- Top and sides of the base of a benchtop vacuum reactor. Carries the chamber, three valves and a gauge, about 6 kg.
- Datum: chamber axis at bench level; x right, y back, z up. The chamber stands at z 86.
- Under the chamber: M4 threads on a 124 mm circle, on both axes; 28 mm washers at (±36, 0), (±28, 38); tube nuts, 16.5 mm over corners, at (±22, -52), (±55, 22), (55, -22); a cut-out, 18.5 mm, at (0, 0). The chamber must lift off with these fitted.
- Valve necks, M15: (±120, -82), (152, 45). Gauge fitting, 11.1 mm: (-149.5, 81).
- Floor tray and rear panel between the sides: 396.4 mm wide, M4 nuts at y -90, -4, 82, z 19 (tray) and y 103, z 19 and 70 (panel).
- Room: 450 x 350 mm. Mass: 2 kg at most.
- Indoor bench, ethanol splashes. 30 a year.

The deck carries little more than weight: a closed chamber bears its own vacuum. So folded sheet will do. A 10 mm steel plate of 400 x 265 mm would weigh 8.3 kg; this U of 1.5 mm DC01 weighs about 1.7 kg, and its bent sides stiffen the deck.

A laser cuts all the holes in one flat blank, then two bends finish it. That needs no tooling, which 30 a year wouldn't repay. Powder coating keeps rust off.

- **Inside width 397 mm.** It leaves 0.3 mm a side round tray and panel for paint and bend errors.
- **30 mm holes** pass the 28 mm washers, and **18 mm holes** the tube nuts with 0.75 mm all round, so the chamber lifts off complete. The narrowest web between these holes is still 5 mm.
- **15.5 mm holes** take the M15 valve necks.
- **Front and back are open**, because tray and panel close them. 4.5 mm holes in the sides take their M4 screws.

The model, in CadQuery:

```python
"""Cover. Deck and sides: an inverted U that carries the chamber, valves and gauge."""

import cadquery as cq

BASE_W, BASE_D, DECK_Z = 400, 265, 86
SHEET = 1.5
BEND_R = 1.5
COVER_CORNER = 1.5
WALL_X = BASE_W / 2 - SHEET
UNDER_DECK = DECK_Z - SHEET
FOOT_H = 7
LOW_SCREW_Z = 19
SIDE_SCREW_Y = (-90, -4, 82)
PANEL_SCREW_Y, PANEL_SCREW_Z = 103, (LOW_SCREW_Z, 70)
M4_CLEAR = 4.5
SIDE_PORT_Z = 114
BOLT_CIRCLE = 124
BOLTS = [(BOLT_CIRCLE / 2 * x, BOLT_CIRCLE / 2 * y) for x, y in ((-1, 0), (0, -1), (1, 0), (0, 1))]  # the first takes the earth lug
FLOOR_PORTS = {"pump": (-22, -52), "gas": (22, -52), "gauge": (-55, 22), "vent": (55, -22), "switch": (55, 22)}
CUTOUT_DECK_HOLE = 26
BULKHEAD_HOLE = 11.6
STUB_HOLE = 18  # passes a floor stub's captive nut, so that the chamber lifts off the deck
VALVE_BOSS_TOP = 9.5
VALVE_Z = UNDER_DECK - VALVE_BOSS_TOP
PORT_DROP = 8  # under the deck, ports and seat lie so much lower, to give a spanner room on the tube nuts
LINE_Z = VALVE_Z - PORT_DROP
DECK_VALVE_X = 120
DECK_VALVE_Y = -82
SIDE_VALVE_X = -106.5
VALVES = {"pump": (-DECK_VALVE_X, DECK_VALVE_Y, VALVE_Z), "gas": (DECK_VALVE_X, DECK_VALVE_Y, VALVE_Z),
          "vapour": (SIDE_VALVE_X, 0, SIDE_PORT_Z)}
NECK_HOLE = 15.5
VENT = (152, 45, LINE_Z)
HEATER_POST_X, SPARE_POST_X, SPARE_POST_Y = 36, 28, 38
FEEDS = [(-HEATER_POST_X, 0), (HEATER_POST_X, 0), (-SPARE_POST_X, SPARE_POST_Y), (SPARE_POST_X, SPARE_POST_Y)]
FEED_DECK_HOLE = 30
GAUGE_AT = (-149.5, 81, 153.5)

SIDE_SCREWS = [(y, LOW_SCREW_Z) for y in SIDE_SCREW_Y]
PANEL_SCREWS = [(PANEL_SCREW_Y, z) for z in PANEL_SCREW_Z]
OUTER_R = BEND_R + SHEET
DECK_HOLES = {"feedthroughs": (FEED_DECK_HOLE, FEEDS), "floor stubs": (STUB_HOLE, list(FLOOR_PORTS.values())),
              "chamber bolts": (M4_CLEAR, BOLTS), "valves": (NECK_HOLE, [VALVES["pump"][:2], VALVES["gas"][:2], VENT[:2]]),
              "gauge connector": (BULKHEAD_HOLE, [GAUGE_AT[:2]]), "thermal cut-out": (CUTOUT_DECK_HOLE, [(0, 0)])}

w = BASE_W / 2
foot = cq.Workplane("XY", origin=(0, 0, FOOT_H))
inside = (
    foot.box(2 * WALL_X, BASE_D, UNDER_DECK - FOOT_H, centered=(True, True, False))
    .edges("|Y and >Z").fillet(BEND_R)
)
cover = (
    foot.box(BASE_W, BASE_D, DECK_Z - FOOT_H, centered=(True, True, False))
    .edges("|Y and >Z").fillet(OUTER_R)
    .cut(inside)
    .edges("|X").edges("<Z").fillet(COVER_CORNER)
)

for d, places in DECK_HOLES.values():
    cover = cover.cut(
        cq.Workplane("XY", origin=(0, 0, UNDER_DECK)).pushPoints(places).circle(d / 2).extrude(SHEET)
    )

cover = cover.cut(
    cq.Workplane("YZ").pushPoints(SIDE_SCREWS + PANEL_SCREWS).circle(M4_CLEAR / 2).extrude(w, both=True)
)

result = cover
```
